A crane-hung lifter's beam, 80 mm wide, hangs from an upright 12 mm steel plate by two joints, and this part sits on the beam's top at each of them. From its centre, the upright plate's foot runs 50 mm each way along the beam and carries a tab 60 mm long and 7 mm deep, to be welded. Four M8 screws pull up a cradle from below, at 33 mm along the beam and 46.5 mm across it. Each joint lifts 2.5 kN indoors. Ten are needed a year.

This is a flat plate in bending, so I cut it by laser from 8 mm S235, which welds well to the upright plate, and powder-coat it with that plate.

Half the load, 1,250 N, goes to each row of screws, 40.5 mm from the upright plate's face. Just outside the slot, the full 100 mm of width has a section modulus of 1,067 mm³, which gives 47 MPa from the lift. Tightening the screws to about 5 kN each bends the plate harder, over the beam's rounded edges 14.5 mm inside them: 136 MPa. The lift bends it the same way, so together they make up to 183 MPa, still below the 235 at which S235 yields.

The slot is 60.4 x 12.4 mm, 0.4 mm over the tab each way, so the tab places the plate for welding without a fixture. At 8 mm thick, the 7 mm tab stays 1 mm clear of the beam. The length matches the foot, 100 mm. The width of 114 mm leaves 6 mm of steel outside the 9 mm screw holes. So close to the edge they are drilled, not cut.

The part in build123d (millimetres):

```python
"""Saddle plate."""

from build123d import *

CLEAR = {4: 4.5, 5: 5.5, 6: 6.6, 8: 9}  # ISO 273 medium
BEAM = 80
SADDLE_L = 100
SADDLE_W = 114
SADDLE_T = 8
SADDLE_R = 3
SADDLE_SCREW = 8
SADDLE_SCREW_X = 33
CHEEK_T = 12
CHEEK_PLAY = 0.5
PLATE_T = 12
TAB_L = 60
TAB_PLAY = 0.4
CHEEK_Y = BEAM / 2 + CHEEK_PLAY + CHEEK_T / 2
SADDLE_HOLES = [(x, y) for y in (-CHEEK_Y, CHEEK_Y) for x in (-SADDLE_SCREW_X, SADDLE_SCREW_X)]
CUT = Mode.SUBTRACT

with BuildPart() as saddle:
    with BuildSketch():
        RectangleRounded(SADDLE_L, SADDLE_W, SADDLE_R)
        Rectangle(TAB_L + TAB_PLAY, PLATE_T + TAB_PLAY, mode=CUT)  # takes the lifting plate's tab
    extrude(amount=SADDLE_T)
    with Locations(*SADDLE_HOLES):
        Hole(CLEAR[SADDLE_SCREW] / 2)

result = saddle.part
```
